Behind a 2 mm cabinet door, a sliding catch needs a housing that guides it and also holds the latch in the door. Datum: the door's outer face (y = 0, positive inward) and the latch's centre (x, z).

- The latch body fills a door window 26.2 x 86.2, and its bezel, 32 x 92, bears on the door's outer face. Two posts end at y 13.7, at z +25 and −36.2, for 2.9 mm screws.
- The catch plate lies between y 8.8 and 12.5 and slides 5.4 in x. Its guided edges are at z +13.8, −12.7 and −16.5.
- Its nose leaves toward −x, between z −13.5 and +4.
- A coil spring, 4 mm across, pushes on the housing at x 13.1, z 9, with 5 to 10 N.
- A lock screw's head, 8 across, turns at z −23.5 and reaches y 15. The lock's cam, between y 9.9 and 11.9, sweeps a radius of 10.3 about the same axis, from +x to upright.
- The lever's peg, 4 across, reaches y 13.4 at x 0, z −7, and 13.5 as it swings up to z +3.
- Free space: y 20; x −17.
- Indoor. 12,000 a year.

Two jobs share one moulding here: a rim that clamps the door, and a box that guides the catch. In glass-filled nylon both come out of a single tool.

The rim is 29.4 x 89.4, so it laps the window by 1.6 mm all round. A flat floor would meet the posts at y 13.7 just as the rim meets the door at y 2, and the two screws couldn't be relied on to pull the latch tight on the plate. With 0.1 mm of tolerance each on sheet, posts and cover, the rim could stand 0.3 mm off the door when the posts stop the screws, and the door's paint takes up only about 0.12 of that. So the floor has a recess 7 mm across and 0.3 mm deep over each post, and the rim lands first, by 0.12 mm at worst. The floor is 1.8 mm thick, 1.5 in the recesses, and ends at 15.5, well inside the 20 available.

Ribs 1.4 mm thick rise from the floor. Three stand beside the catch's edges with 0.2 mm of play, and two lower ones back it with the same play. The spring bears on the side wall. A slot in the opposite wall lets the nose out and has 0.4 to 0.6 mm to spare above and below.

A 15.5 mm hole clears the lock screw's head. Walls and ribs are drafted, and inside corners have 0.6 mm radii, or 0.2 in the shallow recesses.

The part in CadQuery (millimetres):

```python
"""Latch cover. Its rim clamps the door against the bezel; its ribs guide the catch."""

import cadquery as cq

TRIM_T = 2
TUB_W, TUB_H, TUB_D, LATCH_BACK = 26, 86, 8.6, 15.5
LATCH_FLOOR = 13.7
CATCH_Y = TUB_D + 0.2
CATCH_T = 3.7
NOSE_Z = (-13.5, 4)
NOSE_SLOT = (NOSE_Z[0] - 0.6, NOSE_Z[1] + 0.6)
CATCH_GUIDES, CATCH_RAILS = [(-11, 11, 14.7), (-11, -6.3, -17.4), (5.6, 11, -13.6)], [(-11, 3.5, -11.4), (-11, 11, 5.4)]  # x from and to, z
LATCH_SCREWS = [(0, 25), (0, -36.2)]
RECESS_D, RECESS_H, RECESS_COVE = 7, 0.3, 0.2  # in the floor over each post, so that the rim lands first
LOCK_Z = -23.5
DRAFT, COVE = 0.6, 0.6  # mouldings: degrees, and the radius of inside corners


def front(y, x=0, z=0):
    """Workplane of x and z; it extrudes toward -y."""
    return cq.Workplane("XZ", origin=(x, y, z))


def drafted(plane, width, height, radius, amount):
    """A rounded block whose walls lean in from the workplane by the draft angle."""
    sketch = cq.Sketch().rect(width, height).vertices().fillet(radius)
    return plane.placeSketch(sketch).extrude(amount, taper=DRAFT)


def nose_slot():
    """The catch's way out of the latch cover."""
    (low, high), deep = NOSE_SLOT, CATCH_Y + CATCH_T + 0.3
    return (
        cq.Workplane("YZ", origin=(-TUB_W / 2, 0, 0))
        .polyline([(TRIM_T, low), (deep, low + 0.2), (deep, high - 0.2), (TRIM_T, high)])
        .close()
        .extrude(2, both=True)
        .edges("|X and >Y")
        .fillet(COVE)
    )


behind = CATCH_Y + CATCH_T + 0.2
cover = drafted(front(TRIM_T), TUB_W + 3.4, TUB_H + 3.4, 3, TRIM_T - LATCH_BACK)
cover = cover.faces(">Y").edges().fillet(1.8)
cover = cover.cut(drafted(front(TRIM_T), TUB_W + 0.4, TUB_H + 0.4, 1.5, TRIM_T - LATCH_FLOOR))
for y, ribs in ((CATCH_Y, CATCH_GUIDES), (behind, CATCH_RAILS)):
    for start, end, z in ribs:
        plane = front(LATCH_FLOOR, (start + end) / 2, z)
        cover = cover.union(drafted(plane, end - start, 1.4, 0.5, LATCH_FLOOR - y))

# The sharp hollow edges all lie on the floor: around it and at the feet of the ribs.
cover = cover.edges().filter(lambda e: abs(e.Center().y - LATCH_FLOOR) < 0.01).fillet(COVE)

cover = cover.cut(nose_slot())
recesses = front(LATCH_FLOOR + RECESS_H).pushPoints(LATCH_SCREWS).circle(RECESS_D / 2).extrude(RECESS_H)
cover = cover.cut(recesses.edges(">Y").fillet(RECESS_COVE))
cover = cover.cut(front(LATCH_BACK, z=LOCK_Z).circle(15.5 / 2).extrude(LATCH_BACK - LATCH_FLOOR))
cover = cover.cut(front(LATCH_BACK).pushPoints(LATCH_SCREWS).circle(3.2 / 2).extrude(LATCH_BACK - LATCH_FLOOR))

result = cover
```
